With the cabinet's door open, a test finger 12 mm thick and 80 mm long must touch nothing live from the front. This guard covers the 160 A parts, and the fitter should see them through it.

Positions are across from the cabinet's middle, up from its underside and forward from its back.

- Fixing: four brackets with M6 threads at ±243, heights 158 and 647, front faces at 216.
- Door opening: 556 wide.
- Live parts: heights 253 to 638 without cable lugs, +68 to +194 across, all behind 172.
- Switch: front face at 200, heights 279 to 377.
- Wiring ducts: one crosses above, its underside at 712. Another, 40 wide, rises at +251. Both reach forward to 97.
- Mounting plate: front face at 17.
- To stay free for the hand: a 32.5 mm collar at +42.5, height 328, reaching 222; a selector at -65.5, heights 327 to 357; a stored handle from -126 to -91, heights 326 to 354; a padlock hasp at +42.5, heights 276 to 287, reaching 215.5 when drawn out.

Fuses above the crossing duct are changed with the guard on. 1,000 a year.

The guard must be clear, insulating and slow to burn, so it is 3 mm polycarbonate of grade V0. It is cut from sheet and bent once, hot; a mould of this size would not pay at 1,000 a year.

The front is 534 mm wide. Seen from the front, 11 mm remain to the door opening's edge at each side, less than the 12 mm finger. Held at a slant, the finger still gets past the guard's edge. The nearest live part is 73 mm further in and 44 mm further back, so 85 mm away, and the finger is 80 mm long. The front reaches from height 145 to 698, which covers the lugs below the terminals and stays under the crossing duct.

A finger could still enter the 14 mm gap under that duct. The top is therefore folded back by 170 mm, of which the rear 51 mm lie under the duct. The finger can pass the rear edge by 29 mm, but the live parts are 57 mm below it. One rear corner is cut out round the rising duct, with 2 mm of play.

A window of 200 x 101 mm leaves collar, selector, handle and hasp free, with 2 mm below the hasp. Between the collar and the window's right edge 11 mm remain.

Between the guard's back and the switch's face are 16 mm, so at a plain window the finger would slip in behind the guard. From the window's lower right corner it is 45 mm to the neutral's terminal bolt and 60 mm to the first phase's, less than the finger's 80 mm. A frame 12 mm deep is therefore cemented to the guard's back round the window. It is a strip of the same 3 mm sheet, bent hot at the corners. It ends 4 mm in front of the switch's face. The gap is widest along the switch's lower edge, which is bevelled back to 196: 5 mm in height and 8 mm in depth, so 9.4 mm, less than the finger's 12 mm. Left of the switch, round the stored handle, the window stays open, but there the live parts are over 150 mm away. Pushed in, the hasp ends at 203.5, just behind the frame's rear edge, so the hand can take it only at its top and sides. Whether it can still be drawn out, and whether the finger stays safe at the window even when it presses the sheet forward, is still to be tested.

Four 7 mm holes take the M6 screws.

The part in build123d (millimetres):

```python
"""Shield. Its back is z = 0 and its lower edge y = 0; the top is folded back under the duct, and a frame is cemented on behind the window."""

from build123d import *

SHEET = 1.5
STUD_H = 13
PLATE_T = 2.5
PLATE_W = SHEET + STUD_H + PLATE_T
DUCT_WIDE = 40
DUCT_HIGH = 80
RISER_U = 251
SHIELD_WIDE, SHIELD_T, SHIELD_W, SHIELD_VS, SHIELD_ROOF = 534, 3, 216, (145, 698), 170
SHIELD_WINDOW, FRAME_DEEP = (-130, 70, 274, 375), 12  # the frame keeps a finger from slipping in between guard and switch
SHIELD_SCREW_U, BRACKET_VS = 243, [647, 158]
SHIELD_HOLE = 7
SHIELD_R = 3


def span(x0, x1, y0, y1, r=0):
    """A rectangle by its edges."""
    with BuildSketch() as s:
        with Locations(((x0 + x1) / 2, (y0 + y1) / 2)):
            Rectangle(abs(x1 - x0), abs(y1 - y0))
        if r:
            fillet(s.vertices(), r)
    return s.sketch


def outline(points):
    """A polygon that faces +z, whichever way its corners run."""
    area = sum(p[0] * q[1] - q[0] * p[1] for p, q in zip(points, points[1:] + points[:1]))
    with BuildSketch() as s:
        Polygon(*(points if area > 0 else points[::-1]), align=None)
    return s.sketch


def dots(places, d):
    with BuildSketch() as s:
        with Locations(*places):
            Circle(d / 2)
    return s.sketch


def folded(points, t, r=None):
    """The section of a sheet that lies to the left of a line of corners, bent at each with the inside radius r."""
    line = [Vector(p) for p in points]
    ways = [(q - p).normalized() for p, q in zip(line, line[1:])]
    lefts = [Vector(-d.Y, d.X) for d in ways]
    other = [p + (a + b) * (t / (1 + a.dot(b))) for p, a, b in zip(line, lefts[:1] + lefts, lefts + lefts[-1:])]
    with BuildSketch() as s:
        add(outline([(p.X, p.Y) for p in line + other[::-1]]))
        for k in range(1, len(line) - 1):
            inner, outer = (other[k], line[k]) if ways[k - 1].cross(ways[k]).Z > 0 else (line[k], other[k])
            fillet(s.vertices().sort_by_distance(inner)[0], r or t)
            fillet(s.vertices().sort_by_distance(outer)[0], (r or t) + t)
    return s.sketch


low, high = SHIELD_VS
u0, u1, v0, v1 = SHIELD_WINDOW
with BuildPart() as p:
    extrude(Plane.YZ * folded([(high - low, -SHIELD_ROOF), (high - low, SHIELD_T), (0, SHIELD_T)], SHIELD_T), SHIELD_WIDE / 2, both=True)
    fillet(p.edges().filter_by(Axis.Z).group_by(Axis.Y)[0], 2 * SHIELD_R)
    extrude(span(u0 - SHIELD_T, u1 + SHIELD_T, v0 - low - SHIELD_T, v1 - low + SHIELD_T, SHIELD_R + SHIELD_T), -FRAME_DEEP)  # the frame, still solid
    extrude(span(u0, u1, v0 - low, v1 - low, SHIELD_R), FRAME_DEEP, both=True, mode=Mode.SUBTRACT)  # the window, through guard and frame
    extrude(dots([(s * SHIELD_SCREW_U, v - low) for s in (1, -1) for v in BRACKET_VS], SHIELD_HOLE), SHIELD_T, mode=Mode.SUBTRACT)
    notch = span(RISER_U - DUCT_WIDE / 2 - 2, SHIELD_WIDE, -2 * SHIELD_ROOF, PLATE_W + DUCT_HIGH + 2 - SHIELD_W, SHIELD_R)
    extrude(Plane.XZ.offset(low - high) * notch, SHIELD_T, mode=Mode.SUBTRACT)

result = p.part
```
